A hand lifts a 10 kg case by this grip, with snatches to 370 N spread over 90 mm, and between lifts it lies on the case's flat top (z = 0, x = 0 at the middle). Inside it runs a steel strap, 14 mm wide and 1.2 mm thick, whose underside follows a 520 mm radius with its crown at z = 10.6, then slopes straight down at 5.2° from x = ±47; each end forms an eye 3.8 mm high below that line, from 3.5 to 21.1 mm beyond the arc, and has a tip 21 mm wide. A 3.2 mm bar slides in each eye and pulls down at x = ±66 when lifted, the wire loops that carry the bars leave 23.3 mm between their legs and are hooked on over the grip's ends through a 6 mm gap, and brackets stand at x = ±73. Yearly need: 3,000.

The strap can't carry the hand's load in bending by itself: 185 N × (66 − 22.5) mm is 8 N m, which would put about 2,400 MPa in a 14 × 1.2 mm section. The grip has to add depth, so I mould glass-filled nylon straight over the strap, from 6.2 mm below its underside to 4.3 mm above that line. Together they should see about 35 MPa in the nylon and 135 MPa in the steel; to be tested.

The body is 143 × 20 mm, which clears brackets and loop legs. Its top narrows to 12 mm with rounded edges for the palm. Three grooves from below, 2.8 mm wide, leave ribs of about 2.9 mm, so the walls cool evenly, and their cores hold the strap in the mould. Side slides form the slots through the eyes and hold the strap's tips. Beyond each slot only about 3.4 mm remains, which passes the loop's gap. The sides have 1° of draft.

The part in CadQuery (millimetres):

```python
"""Grip. Moulded in one piece over the strap."""

import math

import cadquery as cq

GRIP_L, GRIP_W, GRIP_CORNER = 143, 20, 2
ARCH_R, ARCH_ANGLE, CROWN_Z = 520, 5.2, 10.6  # the edge between roof and sides: an arc that runs on straight at both ends
BASE_H, BASE_R = 6.2, 1
ROOF_H, ROOF_W, ROOF_R, ROOF_LAND = 4.3, 12, 4, 0.6
ROOF_NOSE = [(17, 3.5, 14), (21.5, 2.8, 14), (24.5, 1.2, 15)]  # beyond the arc: distance, height, top width
SLOT_IN, SLOT_OUT, SLOT_H = 3.5, 21.1, 3.8  # the slot's ends, beyond the arc
STRAP_T, STRAP_W, LIP_R, LIP_GAP = 1.2, 14, 0.6, 0.9
LIP_L, LIP_W = 2.8, 21  # the strap's wide tips show in the grip's sides
GROOVE_L, GROOVE_W, GROOVE_PITCH = 91, 2.8, 5.7
DRAFT = 1
ARCH_SIN, ARCH_COS = math.sin(math.radians(ARCH_ANGLE)), math.cos(math.radians(ARCH_ANGLE))
ARCH_AXIS = (0, -ARCH_R), (-1, -ARCH_R)  # two points, as seen on ARCH_END
ARCH_END = cq.Plane(
    origin=(ARCH_R * ARCH_SIN, 0, CROWN_Z - ARCH_R + ARCH_R * ARCH_COS),
    xDir=(0, 1, 0),
    normal=(ARCH_COS, 0, -ARCH_SIN),
)
SLOT = cq.Plane(origin=ARCH_END.origin, xDir=ARCH_END.zDir, normal=(0, -1, 0))  # x runs along the slot, y = 0 is its roof


def slot_outline(grow):
    """The slot from the side, or grown by the strap that lines it."""
    left, right = SLOT_IN - grow, SLOT_OUT - SLOT_H / 2
    bottom, radius = -SLOT_H - grow, LIP_R + grow
    return (
        cq.Workplane(SLOT)
        .moveTo(left, grow)
        .lineTo(right, grow)
        .threePointArc((SLOT_OUT + grow, -SLOT_H / 2), (right, bottom))
        .lineTo(left + radius, bottom)
        .tangentArcPoint((left, bottom + radius), relative=False)
        .close()
    )


def make_grip_strap():
    """The grip's steel core. Each end is folded back round a loop's bar, and its wide tip is turned up to close the eye."""
    root = cq.Workplane(SLOT).rect(SLOT_IN, STRAP_T, centered=False).extrude(LIP_W / 2, both=True)
    gap = cq.Workplane(SLOT).moveTo(0, -LIP_GAP).rect(SLOT_IN, LIP_GAP, centered=False).extrude(LIP_W, both=True)
    eye = (
        slot_outline(STRAP_T)
        .extrude(LIP_W / 2, both=True)
        .cut(slot_outline(0).extrude(LIP_W, both=True))
        .union(root)
        .cut(gap)
    )
    lip = eye.intersect(
        cq.Workplane(SLOT)
        .moveTo(0, -BASE_H)
        .rect(SLOT_IN - STRAP_T + LIP_L, BASE_H, centered=False)
        .extrude(LIP_W, both=True)
    )
    end = eye.intersect(cq.Workplane("XY").box(2 * GRIP_L, STRAP_W, 2 * GRIP_L)).union(lip)
    return (
        cq.Workplane(ARCH_END)
        .moveTo(0, STRAP_T / 2)
        .rect(STRAP_W, STRAP_T)
        .revolve(2 * ARCH_ANGLE, *ARCH_AXIS)
        .union(end)
        .union(end.mirror("YZ"))
    )


def arch(low, high):
    """A wide band that follows the grip's edge, from low to high above it."""
    section = cq.Sketch().push([(0, (low + high) / 2)]).rect(4 * GRIP_W, high - low)
    end = cq.Workplane(ARCH_END).placeSketch(section).extrude(GRIP_L / 2)
    return (
        cq.Workplane(ARCH_END)
        .placeSketch(section)
        .revolve(2 * ARCH_ANGLE, *ARCH_AXIS)
        .union(end)
        .union(end.mirror("YZ"))
    )


def grooves():
    """They core the grip out from below, and hold the strap in the mould."""
    return (
        cq.Workplane("XY")
        .rarray(1, GROOVE_PITCH, 1, 3)
        .slot2D(GROOVE_L, GROOVE_W)
        .extrude(CROWN_Z + 1, taper=DRAFT)
        .intersect(arch(-2 * CROWN_Z, 0))
    )


def roof_section(height, top):
    foot = GRIP_W / 2 + ROOF_LAND
    return (
        cq.Sketch()
        .polygon([(-foot, 0), (foot, 0), (top / 2, height), (-top / 2, height), (-foot, 0)])
        .vertices(">Y")
        .fillet(ROOF_R)
        .reset()
    )


nose = (
    cq.Workplane(ARCH_END)
    .placeSketch(
        *[
            roof_section(height, width).moved(cq.Location(cq.Vector(0, 0, run)))
            for run, height, width in [(0, ROOF_H, ROOF_W), *ROOF_NOSE]
        ]
    )
    .loft(ruled=True)
)
outline = (
    cq.Workplane("XY", origin=(0, 0, -1))
    .placeSketch(cq.Sketch().rect(GRIP_L, GRIP_W).vertices().fillet(GRIP_CORNER).reset())
    .extrude(2 * CROWN_Z, taper=DRAFT)
)
grip = (
    cq.Workplane(ARCH_END)
    .placeSketch(roof_section(ROOF_H, ROOF_W))
    .revolve(2 * ARCH_ANGLE, *ARCH_AXIS)
    .union(nose)
    .union(nose.mirror("YZ"))
    .union(arch(-BASE_H, 0))
    .intersect(outline)
)

# the underside's rim, without the lines across it where the arc ends
grip = (
    grip.faces()
    .filter(lambda face: face.normalAt().z < -0.9)
    .edges()
    .filter(lambda edge: abs(edge.Center().y) > 1 or abs(edge.Center().x) > GRIP_L / 2 - 5)
    .fillet(BASE_R)
)

slot = slot_outline(0).extrude(GRIP_W, both=True)
result = grip.cut(slot).cut(slot.mirror("YZ")).cut(grooves()).cut(make_grip_strap())
```
